- The hand lever of an isolator, on the front of a panel. Datum: its pivot, y toward the panel, z up.
- Pivot: the lever is welded on a hub tube, 12 mm in diameter.
- Link: moves fore and aft by about 52 mm to a point some 480 mm behind, with up to 1.5 kN at mid-stroke. Its pin is an 8 mm shoulder screw with 6 mm of M6 thread. The link is cranked up by 11 mm near this pin, and so passes over the hub tube when the lever is open.
- Open, the lever points down; closed, it points up, each within 5° of upright.
- Closed, the blades' push must not move it.
- A flat plate at y = 38 may serve as its stop.
- Grip: a bought ball knob for flat bar, 16 x 6 mm.
- Hand force at most 250 N.
- 240 a year.

Half the stroke sets the crank: 26.1 mm. For 1.5 kN at that radius and 250 N at the hand, the lever needs 157 mm; it is 160 mm.

The throw is 176°. Closed, the crank stands 7° past the straight-ahead position, so a push from the blades only presses the lever on its stop. The handle leans 2° off upright at either end.

The stops are part of the outline. Two lobes with 9 mm round ends stand at such angles that one meets the plate, 38 mm from the pivot, when open and the other when closed. No separate stop is needed.

The knob fixes the bar at 16 x 6 mm. At the hub's edge 250 N bends it to 142 MPa. S355 keeps a margin of 2.5 for people who lean on it at the stop.

Crank, lobes and handle lie in one plane, so one laser-cut piece makes them all.

CAD program (CadQuery, mm):

```python
"""Feeder lever."""

from math import cos, radians, sin
import cadquery as cq

THROW, CRANK = 176, 26.1  # degrees from open to closed, and the crank's radius
CRANK_CLOSED, CRANK_BOSS, LEVER_T, BRACKET_T = -7, 9, 6, 3  # a closed handle's crank is past dead centre
FEEDER_LEVER = 160
FEEDER_LEAN = 2
HANDLE_OUT = 41
LOBE_ANGLE = 30
LOBE_R = (HANDLE_OUT - BRACKET_T - CRANK_BOSS) / cos(radians(LOBE_ANGLE))
HUB_D = 12


def polar(r, angle):
    return r * cos(radians(angle)), r * sin(radians(angle))


def arm(r, angle, width):
    """A flat bar with round ends about the hub and the point at r, angle."""
    return (
        cq.Workplane("YZ")
        .center(*polar(r / 2, angle))
        .slot2D(r + width, width, angle)
        .extrude(LEVER_T / 2, both=True)
    )


length = FEEDER_LEVER
lean = FEEDER_LEAN
width = 16

crank = polar(CRANK, THROW + CRANK_CLOSED)

lever = (
    cq.Workplane("YZ")
    .center(0, -length / 2)
    .rect(width, length)
    .extrude(LEVER_T / 2, both=True)
    .rotate((0, 0, 0), (1, 0, 0), -lean)
)
holes = (
    cq.Workplane("YZ")
    .circle((HUB_D + 0.1) / 2)
    .moveTo(*crank)
    .circle(6 / 2)
    .extrude(LEVER_T, both=True)
)

result = (
    cq.Workplane("YZ")
    .circle(30 / 2)
    .extrude(LEVER_T / 2, both=True)
    .union(arm(CRANK, THROW + CRANK_CLOSED, 2 * CRANK_BOSS))
    .union(arm(LOBE_R, -LOBE_ANGLE, 2 * CRANK_BOSS))
    .union(arm(LOBE_R, THROW + LOBE_ANGLE, 2 * CRANK_BOSS))
    .union(lever)
    .cut(holes)
)
```
